On top of a helicopter's tail boom, one base must carry the tail servo and a 34 × 50 mm compass. It rests on two boom clamps 110 mm apart, each with two M3 screws 23 mm either side of the centre line. Measured aft from the front clamp, the servo's two feet take M3 screws from above at 25.7 and 90.2 mm, 4.5 mm right of centre. The servo can pull 100 N fore and aft, 30.5 mm above the base. The compass is taped down with its middle 45 mm ahead of the front clamp, away from the servo's motor, and nothing magnetic may lie under it. Forty a year.

Flat 3 mm 6061 sheet is non-magnetic, stiff enough and thick enough to tap, so the whole part is one laser outline with four clearance holes and two M3 threads.

The servo's pull tips it with 100 × 32 = 3.2 N m. Over the 110 mm between clamps that is a reaction of 29 N, and about 750 N mm of bending at the front foot. Even at the narrowest net section, 14 mm wide beside the slot, this stays below 750 / 21 = 36 MPa.

The plate is 58 mm wide at the clamps and narrows to 26 mm under the servo. Ahead of the front clamp it runs on as a 40 mm wide tongue for the compass. A 12 × 44 mm slot under the servo and a 20 × 36 mm window under the compass take out weight; the rim round the window holds the tape.

The model, in FreeCAD:

```python
"""Servo plate.

x points to the aircraft's left and y aft from the rotor mast, so that the front clamp stands at y = 1000; the underside lies on z = 0.
"""

import math

import FreeCAD as App
import Part
from FreeCAD import Vector

CLEAR = {3: 3.4, 4: 4.5, 5: 5.5, 6: 6.6}
SERVO_HOLES = (-34.85, 14.65)
POST_T, POST_SCREW = 7, 7.5
CLAMP_X = 23
SERVO_CLAMP_Y = 1000
STRUT_CLAMP_Y = 1110
TAIL_SERVO_AT, COMPASS_Y = (-8, 1068), 955
SIDES = (1, -1)


def outline(*corners):
    """A face through corners (x, y, radius)."""
    points = [Vector(x, y, 0) for x, y, r in corners]
    arcs = []
    for i, (x, y, r) in enumerate(corners):
        p = points[i]
        u = (points[i - 1] - p).normalize()
        v = (points[(i + 1) % len(points)] - p).normalize()
        half = u.getAngle(v) / 2
        inward = (u + v).normalize()
        d = r / math.tan(half)
        arcs.append(Part.Arc(p + u * d, p + inward * (r / math.sin(half) - r), p + v * d).toShape())
    edges = []
    for i, arc in enumerate(arcs):
        start = arcs[i - 1].Vertexes[-1].Point
        edges += [Part.LineSegment(start, arc.Vertexes[0].Point).toShape(), arc]
    return Part.Face(Part.Wire(edges))


def mirrored(*corners):
    """The corners on the +x half, and the same on the other."""
    return outline(*corners, *[(-x, y, r) for x, y, r in corners[::-1]])


def slot(y, length, width):
    """A face of a round-ended slot along y, centred on (0, y)."""
    r = width / 2
    h = length / 2 - r
    a, b = Vector(r, y - h, 0), Vector(r, y + h, 0)
    c, d = Vector(-r, y + h, 0), Vector(-r, y - h, 0)
    return Part.Face(Part.Wire([
        Part.LineSegment(a, b).toShape(),
        Part.Arc(b, Vector(0, y + h + r, 0), c).toShape(),
        Part.LineSegment(c, d).toShape(),
        Part.Arc(d, Vector(0, y - h - r, 0), a).toShape(),
    ]))


POST_FEET = (SERVO_HOLES[0] - POST_SCREW, SERVO_HOLES[1] + POST_SCREW)
SERVO_PLATE_T = 3
SERVO_PLATE_TAPS = [(TAIL_SERVO_AT[0] + POST_T / 2, TAIL_SERVO_AT[1] + h) for h in POST_FEET]

up = Vector(0, 0, SERVO_PLATE_T)
plate = mirrored((20, COMPASS_Y - 28, 4), (20, SERVO_CLAMP_Y - 18, 6), (CLAMP_X + 6, SERVO_CLAMP_Y - 8, 4), (CLAMP_X + 6, SERVO_CLAMP_Y + 8, 4), (13, SERVO_CLAMP_Y + 22, 8),
                 (13, STRUT_CLAMP_Y - 20, 8), (CLAMP_X + 6, STRUT_CLAMP_Y - 8, 4), (CLAMP_X + 6, STRUT_CLAMP_Y + 8, 4)).extrude(up)

holes = [Part.makeCylinder(CLEAR[3] / 2, SERVO_PLATE_T, Vector(side * CLAMP_X, y, 0))
         for side in SIDES for y in (SERVO_CLAMP_Y, STRUT_CLAMP_Y)]
holes.append(mirrored((10, COMPASS_Y - 18, 5), (10, COMPASS_Y + 18, 5)).extrude(up))
holes.append(slot(TAIL_SERVO_AT[1] + sum(SERVO_HOLES) / 2, 44, 12).extrude(up))
holes += [Part.makeCylinder(1.5, SERVO_PLATE_T, Vector(x, y, 0)) for x, y in SERVO_PLATE_TAPS]

result = plate.cut(holes)
Part.show(result)
```
